Please design the front half of a hand-held mains tester's case; we need 20,000 a year. Datum: seam at z = 0, face upward, y toward the cable. "Offset" means outward from the face cover's 112 x 74 mm outline.

- Cover: 1.8 thick, underside at z = 21, tabs 1.1 deep.
- Board: front at z = 9.2, 3.2 mm holes at (±28.5, 26), (±26.5, -31).
- Five 5 mm lamps, tops at z = 20.3, at (0, -27), (±9.7, -36.5), (±3.65, -49). Their light mustn't mix.
- Cable clamp: bears at z = 4.4, holes at (±11, 49.5). It presses an 8.8 mm sheath; 80 N pulls along +y.
- Rear half: holes at (±28, 43), (±23, -48), bearing at z = 4.4; its rim has a recess for a lip at offset 3.7, 2.15 deep.
- Soft grip band: inside at offset 5.2, top at z = 14, to be trapped.
- Cable sleeve: 12.5 mm neck on the seam.

It falls 1 m onto concrete.

Mains inside and falls onto concrete call for a tough, flame-retardant insulator: PC-ABS V0, injection moulded in a two-plate tool parted at the shoulder.

The face is 2.2 mm thick under the cover. Corner guards rise to z = 25, 2.2 mm above the cover, so a flat fall lands on them. The skirt follows the band's inside, and a 0.8 mm shoulder overhangs the band's top edge. A lip 2 mm high and 1.25 thick locates the rear half with 0.15 mm play.

Cored bosses with 2.35 mm holes take 2.9 mm thread-forming screws, so no inserts are needed. Each lamp gets an opaque tube with a 5.7 mm bore, which leaves 1.6 mm of wall between the closest two. The tube mouths flare by 0.4 mm a side to guide the lamps in.

Under the clamp, two 1.6 mm ribs at 3.8 mm pitch form a saddle. A 9 mm brace from each clamp boss carries the cable's pull into the end wall.

CAD program (CadQuery, mm):

```python
"""Front shell."""

from math import radians, tan
import cadquery as cq

DRAFT, PLAY, THROUGH = 1, 0.15, 150
PILOT_D = 2.35
BOSS_D = 6
FACE = [(0, 58.5, 85), (39, 48.5, 14), (31, -1, 90), (37, -37, 42), (27.5, -56.5, 4)]
WALL = 2.2
RIB = 1.4
ROOM_MARGIN, LIP_MARGIN, SKIRT_MARGIN, LIP_H = 2.3, 3.55, 5.2, 2
SHOULDER_MARGIN, FLANK_MARGIN, FLANK = 6, 6.4, 17
FRONT_Z, RIM_R, RECESS_Z = 23, 2, 21
CEILING_Z = RECESS_Z - WALL
GUARD_MARGIN, GUARD_Z, GUARD_R, GUARD_RAMP = 4.7, 25, 1.8, 6
GUARD_X, GUARD_YS = 18, (-33, 25)  # where the four corner guards begin
GRIP_Z = 14
COVER_EDGE = 1.6
TAB_L, TAB_H, TAB_XS, TAB_YS = 9, 1.1, (-17, 0, 17), range(-35, 26, 20)
LAMPS = {"L1": (0, -27), "L2": (9.7, -36.5), "L3": (-9.7, -36.5), "N": (3.65, -49), "PE": (-3.65, -49)}
TUBE_Z = 13.6
TUBE_D = 8.4
TUBE_BORE = 5.7
TUBE_LEAD = 0.4
CASE_SCREWS = [(-28, 43), (28, 43), (-23, -48), (23, -48)]
BOSS_Z = 4.4
BOARD_SCREWS = [(-28.5, 26), (28.5, 26), (-26.5, -31), (26.5, -31)]
BOARD_Z = 7.6
BOARD_T = 1.6
CLAMP_X = 11
CLAMP_Y = 49.5
SADDLE_PITCH, BRACE_L = 3.8, 9
CLAMP_SCREWS = [(-CLAMP_X, CLAMP_Y), (CLAMP_X, CLAMP_Y)]
RELIEF_Y = 55.5
RELIEF_L = 29.5
NECK_D = 12.5


def rounded(corners):
    """A polygon; the third number rounds each corner."""
    face = cq.Face.makeFromWires(cq.Wire.makePolygon([cq.Vector(x, y, 0) for x, y, _ in corners], close=True))
    for x, y, radius in corners:
        corner = cq.selectors.NearestToPointSelector((x, y, 0)).filter(face.Vertices())
        face = face.fillet2D(radius, corner)
    return face.outerWire()


def symmetric(half):
    """Corners of the right side, top to bottom, and their mirror images, anticlockwise."""
    return half[::-1] + [(-x, y, r) for x, y, r in half if x]


def outline(margin):
    return cq.Workplane().newObject([rounded(symmetric(FACE))]).toPending().offset2D(margin)


def slab(margin, z0, z1, draft=DRAFT, edge=0):
    """The case outline at z0, narrowing toward z1, where its edge may be rounded."""
    part = outline(margin).extrude(abs(z1 - z0), taper=draft)
    if edge:
        part = part.faces(">Z").edges().fillet(edge)
    if z1 < z0:
        part = part.rotate((0, 0, 0), (0, 1, 0), 180)
    return part.translate((0, 0, z0))


def posts(places, d, z0, z1, draft=0.5):
    """Bosses or cored holes, d across at z0 and narrowing toward z1."""
    length = abs(z1 - z0)
    cone = cq.Solid.makeCone(
        d / 2, d / 2 - length * tan(radians(draft)), length, cq.Vector(0, 0, z0), cq.Vector(0, 0, z1 - z0)
    )
    return cq.Workplane().pushPoints(places).eachpoint(lambda loc: cone.moved(loc))


def rib(length, thickness, root, tip):
    """A rib along x that hangs from z = root."""
    wide = thickness / 2
    narrow = wide - (root - tip) * tan(radians(DRAFT / 2))
    return (
        cq.Workplane("YZ")
        .polyline([(-narrow, tip), (narrow, tip), (wide, root), (-wide, root)])
        .close()
        .extrude(length / 2, both=True)
    )


def shell(height, edge):
    """Half a case: a skirt inside the grip band, and a shoulder that traps the band."""
    return (
        slab(FLANK_MARGIN, GRIP_Z, height, FLANK, edge)
        .intersect(slab(SHOULDER_MARGIN, GRIP_Z, height))
        .union(slab(SKIRT_MARGIN, GRIP_Z, 0))
    )


def cable_hole(d):
    return cq.Workplane("XZ", origin=(0, RELIEF_Y, 0)).circle(d / 2).extrude(-RELIEF_L)


def cover_tabs(play):
    """They locate the cover; their pockets take the adhesive, and stay blind to keep the live board shut in."""
    depth = TAB_H + play
    edge = outline(play).extrude(-depth).cut(outline(-COVER_EDGE - play).extrude(-depth))
    columns = cq.Workplane().pushPoints([(x, 0) for x in TAB_XS]).rect(TAB_L + 2 * play, THROUGH).extrude(-depth)
    rows = cq.Workplane().pushPoints([(0, y) for y in TAB_YS]).rect(THROUGH, TAB_L + 2 * play).extrude(-depth)
    return columns.union(rows).intersect(edge).translate((0, 0, RECESS_Z))


def corner_guards():
    low, high = FRONT_Z - 0.6, GUARD_Z + 0.2
    part = slab(GUARD_MARGIN, CEILING_Z - 1, GUARD_Z, 7, GUARD_R)
    for plane, (a, b) in (("YZ", GUARD_YS), ("XZ", (-GUARD_X, GUARD_X))):
        gap = (
            cq.Workplane(plane)
            .polyline([(a - GUARD_RAMP, high), (a, low), (a + GUARD_RAMP, GRIP_Z), (b - GUARD_RAMP, GRIP_Z),
                       (b, low), (b + GUARD_RAMP, high)])
            .close()
            .extrude(THROUGH, both=True)
        )
        part = part.cut(gap)
    return part.cut(cq.Workplane().box(THROUGH, THROUGH, CEILING_Z + 0.2, centered=(True, True, False)))


part = (
    shell(FRONT_Z, RIM_R)
    .cut(slab(ROOM_MARGIN, 0, CEILING_Z, edge=1))
    .union(corner_guards())
    .cut(outline(PLAY).extrude(1.2).translate((0, 0, RECESS_Z)))
    .cut(slab(PLAY + 0.78, GUARD_Z, RECESS_Z + 1, 15))
    .cut(cover_tabs(PLAY))
)

# locating lip
lip = outline(LIP_MARGIN).extrude(-LIP_H).cut(outline(ROOM_MARGIN).extrude(-LIP_H))
part = (
    part.union(lip)
    .cut(cable_hole(NECK_D))
    .cut(cq.Workplane(origin=(0, RELIEF_Y, -LIP_H / 2)).box(NECK_D, RELIEF_L, LIP_H))
)

# saddle under the cable clamp
for y in (CLAMP_Y - SADDLE_PITCH / 2, CLAMP_Y + SADDLE_PITCH / 2):
    part = part.union(rib(2 * CLAMP_X, RIB + 0.2, CEILING_Z, BOSS_Z).translate((0, y, 0)))

# braces take the cable's pull to the wall
brace = rib(BRACE_L, RIB + 0.2, CEILING_Z, BOSS_Z).rotate((0, 0, 0), (0, 0, 1), 90)
for x, y in CLAMP_SCREWS:
    part = part.union(brace.translate((x, y + BRACE_L / 2, 0)))

for places, end in ((CASE_SCREWS + CLAMP_SCREWS, BOSS_Z), (BOARD_SCREWS, BOARD_Z + BOARD_T)):
    part = part.union(posts(places, BOSS_D + 0.2, CEILING_Z, end)).cut(posts(places, PILOT_D, end, CEILING_Z))

# light baffles with a lead-in for the lamps
lamps = list(LAMPS.values())
part = (
    part.union(posts(lamps, TUBE_D, CEILING_Z, TUBE_Z))
    .cut(posts(lamps, TUBE_BORE, TUBE_Z, RECESS_Z))
    .cut(posts(lamps, TUBE_BORE + 2 * TUBE_LEAD, TUBE_Z, TUBE_Z + 1, 30))
)

result = part
```
